Each long side of a robot's cabinet needs a lower frame member, 400 a year, that carries posts and holds the lower skins, doors and a lamp. With x from its middle and heights from the cabinet floor it stands on, M4 skin screws meet its outer face at 8 mm (x −458, −180), 21 (−97, 102, 295, 452), 30 (−468, −298, −114), 48 (±98) and 60 (128, 505); 10 mm door magnets sit at 68.5 (−470, −318, −166, ±50), 4 mm door pegs at 70 (−440, −196, ±30), and a lamp at 15 (363), with M3 screws 40 mm either side and a lead passing inward. Cross beams support it at ±170, posts 25.4 mm deep press on it with up to 1 kN each at ±106, others stand at ±507, and the skin is flat only to ±520.

The fixings spread over 62 mm of height, from 8 to 70 mm above the floor. A rectangular tube 76.2 mm high takes them all on one flat face; a 50.8 mm tube would miss the door pegs and magnets. It is 25.4 mm deep like the posts, has 2 mm walls and is 1,040 mm long, as far as the skin stays flat.

The posts press 64 mm inside the supports, so the tube bends with 1,000 × 64 = 64 N m. That gives about 10 MPa at a magnet hole, the weakest place between the posts.

A 2 mm wall is too thin for good threads, so the screw holes are sized for rivet nuts, 6 mm for M4 and 5 mm for M3. The lamp's lead hole goes through both walls. I drill the face in one jig after the frame is welded, so that weld shrinkage doesn't shift the pattern.

The model, in build123d:

```python
"""Side sill, in the robot's axes: z = 0 is the ground, so the cabinet floor that it stands on is at z = 350.04. Its outer face looks toward -y, at y = -318.48."""

import math
from build123d import *

SKIN = 1.52
THICK = 3.04
PLATE = 6.35
CLEAR = {2.5: 2.9, 3: 3.4, 4: 4.5, 5: 5.5, 6: 6.6, 8: 9, 10: 11}
RIVET_NUT = {3: (5, 9), 4: (6, 10), 5: (7, 12), 6: (9, 14)}
MAGNET_D = 10
X, Y, Z = Vector(1, 0, 0), Vector(0, 1, 0), Vector(0, 0, 1)
HIGH = (Align.CENTER, Align.CENTER, Align.MAX)
CUT = Mode.SUBTRACT
HALF_L = 560
HALF_W = 320
IN_X, IN_Y = HALF_L - SKIN, HALF_W - SKIN  # what the skins lie on
BATTERY = (330, 500, 162)
TUBE = 25.4
TUBE_WALL = 2
CABINET_Z = 347
DECK_Z = 858
CABINET_R = 40
BAY_X = 106
END_SEAM = 145
SIDE_LAMP_X = 363
END_LAMP_U = -138
BAND_LAMP_Z = 365
FRAME_LOW, FRAME_TOP = CABINET_Z + THICK, DECK_Z - PLATE
LOW_RAIL, SIDE_TOP_RAIL, END_TOP_RAIL, WIDE = 76.2, 63.5, 38.1, 50.8
SIDE_RAIL = HALF_L - CABINET_R
POST_SCREW_Z = 612
MAGNET_XS, MAGNET_ZS = {"Bay door": (-470, -318, -166), "Middle door": (-50, 50)}, (418.5, 795.5)
PEG_XS, PEG_Z = {"Bay door": (-440, -196), "Middle door": (-30, 30)}, 420  # a door's weight stands on two pegs in the sill
ARM_SHIM = (24, 8.4, 0.5)
SILL_SLEEVE = 10
ARM_PLATE_T = 19.05
ARM_Z = 1115  # mounting face


def frame(origin=(0, 0, 0), z=Z, x=None):
    """A place whose z axis points along z."""
    return Location(Plane(origin, x_dir=x or (Y if abs(Vector(z).X) > 0.9 else X), z_dir=z))


def level(z):
    return Pos(0, 0, z)


def front(y):
    """An upright face that looks toward -y; on it, x and z are the coordinates."""
    return frame((0, y, 0), -Y, X)


def side(x):
    """An upright face that looks toward +x; on it, y and z are the coordinates."""
    return frame((x, 0, 0), X, Y)


def on(face, points):
    return [face * Pos(*point) for point in points]


def lifted(places, by):
    return [place * Pos(0, 0, by) for place in places]


def outline(points):
    """A face through (x, y) points. A third number rounds that corner, or chamfers it if negative."""
    spots, edges, ends = [Vector(*p[:2]) for p in points], [], []
    for k, (point, spot) in enumerate(zip(points, spots)):
        size = point[2] if len(point) > 2 else 0
        back, ahead = (spots[k - 1] - spot).normalized(), (spots[(k + 1) % len(spots)] - spot).normalized()
        half = math.radians(back.get_angle(ahead)) / 2
        reach = size / math.tan(half) if size > 0 else -size
        a, b = spot + back * reach, spot + ahead * reach
        if size > 0:
            edges.append(Edge.make_three_point_arc(a, spot + (back + ahead).normalized() * size * (1 / math.sin(half) - 1), b))
        elif size < 0:
            edges.append(Edge.make_line(a, b))
        ends.append((a, b))
    edges += [Edge.make_line(b, a) for (_, b), (a, _) in zip(ends, ends[1:] + ends[:1]) if (a - b).length > 1e-6]
    return Face(Wire(edges))


def oblong(x0, x1, y0, y1, r=0):
    return [(x0, y0, r), (x1, y0, r), (x1, y1, r), (x0, y1, r)]


def centred(w, h, r=0, at=(0, 0)):
    return oblong(at[0] - w / 2, at[0] + w / 2, at[1] - h / 2, at[1] + h / 2, r)


def slab(points, t, face=Location(), mode=Mode.ADD):
    """Extrudes an outline from a face, by t along its z."""
    extrude(face * outline(points), amount=t, dir=Plane(face).z_dir, mode=mode)


def holes(places, d, depth, above=0):
    with Locations(*lifted(places, above)):
        Cylinder(d / 2, depth + above, align=HIGH, mode=CUT)


def nut_holes(name, wall):
    """Holes for the rivet nuts in a tube's wall."""
    for d, seats in NUT_SEATS[name].items():
        holes(seats, RIVET_NUT[d][0], wall)


SIDE_FACE, END_FACE = front(-HALF_W), frame((-HALF_L, 0, 0), -X, -Y)  # the skins' outer faces toward -y and -x


def mirrored(points):
    return [(way * u, v) for u, v in points for way in (-1, 1)]


def tube(w, h, length, wall=TUBE_WALL, place=Location()):
    """Rectangular tube along x, w across y and h high, centred on the place."""
    face = place * side(-length / 2)
    slab(centred(w, h, 1.5 * wall), length, face)
    slab(centred(w - 2 * wall, h - 2 * wall, wall / 2), length, face, CUT)


SLIDE_SCREWS = [(-200, 0), (0, 0), (200, 0)]
STOP_SCREW = BATTERY[1] / 2 + 22
NUT_SEATS = {"Battery bearer": {4: on(level(TUBE / 2), SLIDE_SCREWS), 6: on(level(TUBE / 2), mirrored([(STOP_SCREW, 0)]))}}  # tube: thread: its rivet nuts
SIDE_ROWS = {"Door panel": [(-485, 830), (-298, 830), (-114, 830), (-114, POST_SCREW_Z), (-114, 380), (-298, 380), (-468, 380)],
             "Middle panel": mirrored([(98, 840), (98, POST_SCREW_Z), (98, 398)]),
             "Corner panel": [(128, 830), (505, 830), (128, 410), (505, 410)],
             "Door band": [(-458, 358), (-180, 358)], "Lamp band": [(-97, 371), (102, 371), (295, 371), (452, 371)]}
END_ROWS = {"Door panel": [(156, 830), (END_SEAM + 8, POST_SCREW_Z), (156, 410)], "Corner panel": [(-265, 830), (-68, 830), (134, 830), (END_SEAM - 8, POST_SCREW_Z), (134, 410), (-62, 410), (-265, 410)],
            "Door band": [(217, 371)], "Lamp band": [(-212, 371), (-45, 371), (120, 371)]}
SIDE_LAMP, END_LAMP_AT = SIDE_FACE * Pos(SIDE_LAMP_X, BAND_LAMP_Z), END_FACE * Pos(END_LAMP_U, BAND_LAMP_Z)
LAMP_SCREWS = mirrored([(40, 0)])
RAIL_Y, RAIL_X = TUBE / 2 - IN_Y, TUBE / 2 - IN_X
SIDE_DECK_SCREWS, END_DECK_SCREWS, CROSS_DECK_SCREWS = (160, 330, 490), (-150, 150), (-220, 0, 220)
CROSS_DECK_X = 121


def rail_seats(face, rows, z0, z1):
    return on(face * level(-SKIN), [p for row in rows.values() for p in row if z0 < p[1] < z1])


def door_seats(xs, z, doors=MAGNET_XS):
    return on(SIDE_FACE * level(-SKIN), [(x, z) for name in doors for x in xs[name]])


POST_FOOT, POST_FACE = FRAME_LOW + LOW_RAIL, front(-TUBE / 2)
BEAM_Z = ARM_Z - ARM_PLATE_T - ARM_SHIM[2] - TUBE
WALL_SCREW_ZS, WALL_SCREW_U = (FRAME_TOP + 32, BEAM_Z - 32), 13
NUT_SEATS |= {"Side sill": {4: rail_seats(SIDE_FACE, SIDE_ROWS, FRAME_LOW, POST_FOOT), 3: on(SIDE_LAMP * level(-SKIN), LAMP_SCREWS)},
              "End sill": {4: rail_seats(END_FACE, END_ROWS, FRAME_LOW, POST_FOOT), 3: on(END_LAMP_AT * level(-SKIN), LAMP_SCREWS)},
              "Side rail": {4: rail_seats(SIDE_FACE, SIDE_ROWS, FRAME_TOP - SIDE_TOP_RAIL, FRAME_TOP), 5: on(level(FRAME_TOP), mirrored([(x, RAIL_Y) for x in SIDE_DECK_SCREWS]))},
              "End rail": {4: rail_seats(END_FACE, END_ROWS, FRAME_TOP - END_TOP_RAIL, FRAME_TOP), 5: on(level(FRAME_TOP), [(RAIL_X, y) for y in END_DECK_SCREWS])},
              "Middle post": {4: on(POST_FACE, mirrored([(8, POST_SCREW_Z)]))}, "Seam post": {4: on(POST_FACE, mirrored([(8, POST_SCREW_Z)]))},
              "Column post": {4: on(POST_FACE, [(WALL_SCREW_U, z) for z in WALL_SCREW_ZS])},
              "Deck beam": {5: on(level(WIDE / 2), [(u, BAY_X - CROSS_DECK_X) for u in CROSS_DECK_SCREWS])}}

with BuildPart() as rail:
    tube(TUBE, LOW_RAIL, 2 * SIDE_RAIL, place=Pos(0, RAIL_Y, FRAME_LOW + LOW_RAIL / 2))
    nut_holes("Side sill", TUBE_WALL)
    holes(door_seats(MAGNET_XS, MAGNET_ZS[0]), MAGNET_D, TUBE_WALL)
    holes(door_seats(PEG_XS, PEG_Z), CLEAR[4], TUBE_WALL)
    holes([SIDE_LAMP * level(-SKIN)], SILL_SLEEVE, TUBE)

result = rail.part
```
